At the end of each drone arm sits a motor with its electronics below. We need the upper half of the cover round them. It sheds rain and smooths the air, but carries no rotor load.

The datum is the motor's axis, and the arm's axis sets zero height. The motor's turning case is 96 mm across and must stand out at the top, above about 32 mm; cooling air leaves round it. The lower cover meets this one at height 0, with an outside radius of 72 mm. Six of its ribs rise 2.5 mm past the joint, their outer faces at radius 70.6. The arm is a 38 mm tube that ends 60 mm from the axis. On the far side, 59 mm out, the motor's metal mount has a tongue 10 mm wide with its top at 11 mm, free for support.

Six per aircraft make 900 a year, out in sun and rain.

With no rotor load to carry, the cover can be a thin shell. ASA takes sun and rain, and 900 a year justifies a mould. The wall is 1.2 mm.

From radius 72 at the joint the shell curves in to 55 at its top, 32 mm up, so it draws off the core without undercuts. Its inner wall leaves the lower cover's ribs at most 0.2 mm, which centres the two halves. The opening is 104 mm across: 4 mm all round the turning motor, enough to stay clear and let air out.

Towards the arm a half-round neck reaches 96 mm from the axis, which is 36 mm back along the tube from its end. It leaves 0.2 mm for adhesive, and a 12 mm blend carries it into the pod. The blend lifts the wall off the tube, so the bond is only about 18 mm long at the sides and 24 mm at the crown.

The neck alone would leave the far side hanging. A hollow post, 7 mm across at its foot, therefore comes down from the roof onto the tongue and is bonded there. Its wall, 1 mm at the foot, has draft inside and out.

The model, in build123d:

```python
"""Pod upper half. It is bonded on the tube, and by a hollow stay on the mount's tongue."""

import functools
import math
from build123d import *

def tan(angle):
    return math.tan(math.radians(angle))


ON = (Align.CENTER, Align.CENTER, Align.MIN)
BOND = 0.2
ARM_TIP_D = 38
POD = [(46, -35), (65, -25), (72, 0), (67.5, 18), (55, 32)]  # radius, height
POD_R = POD[2][0]
POD_TOP = POD[-1][1]
POD_WALL, POD_MOUTH, NECK_END, NECK_BLEND = 1.2, 104, -96, 12
NECK_R = ARM_TIP_D / 2 + BOND + POD_WALL
POST_DRAFT = 1
STAY_X = 59
TONGUE_W = 10
PLATE_Z, PLATE_T = 8, 3
BASE_Z = PLATE_Z + PLATE_T


def inset_curve(points, inset, count=12, **ends):
    """Points on a smooth curve that lies inset to the left of the one through points."""
    curve = Edge.make_spline([Vector(*p) for p in points], **ends)
    return [curve @ (k / count) + (curve % (k / count)).rotate(Axis.Z, 90) * inset for k in range(count + 1)]


def barrel_section(points, inset, plane):
    """Half the section of a bulging body with flat ends."""
    line = inset_curve(points, inset)
    low, high = Vector(line[0].X, points[0][1] + inset), Vector(line[-1].X, points[-1][1] - inset)
    with BuildSketch(plane) as section:
        with BuildLine():
            Spline(low, *line[1:-1], high)
            Polyline(high, (0, high.Y), (0, low.Y), low)
        make_face()
    return section.sketch


@functools.cache
def pod_form(inset):
    """Pod and neck as one solid: the outside, or the room, which runs past the open neck."""
    with BuildPart() as form:
        revolve(barrel_section(POD, inset, Plane.XZ), Axis.Z)
        with BuildSketch(Plane.XZ):
            Polygon((NECK_END - inset, 0), (NECK_END - inset, inset - NECK_R), (-POD_R / 2, inset - NECK_R), (-POD_R / 2, 0), align=None)
        revolve(axis=Axis.X)
        fillet([e for e in form.edges() if all(-POD_R - 1 < (e @ t).X < -50 for t in (0, 0.3, 0.5, 1))], NECK_BLEND + inset)
    return form.part


outside, room, middle = pod_form(0), pod_form(POD_WALL), pod_form(POD_WALL / 2)
high, flare, stay_r = POD_TOP - BASE_Z, (POD_TOP - BASE_Z) * tan(POST_DRAFT), TONGUE_W / 2 - 1.5
with BuildPart() as stay:
    with Locations((STAY_X, 0, BASE_Z)):
        Cone(stay_r, stay_r + flare, high, align=ON)
        Cone(stay_r - 1, stay_r - 1 - flare, high, align=ON, mode=Mode.SUBTRACT)
    add(middle, mode=Mode.INTERSECT)
with BuildPart() as half:
    add(outside)
    split(bisect_by=Plane.XY)
    add(room, mode=Mode.SUBTRACT)
    add(stay.part)
    with Locations((0, 0, POD_TOP)):
        Cylinder(POD_MOUTH / 2, 4 * POD_WALL, mode=Mode.SUBTRACT)

result = half.part
```
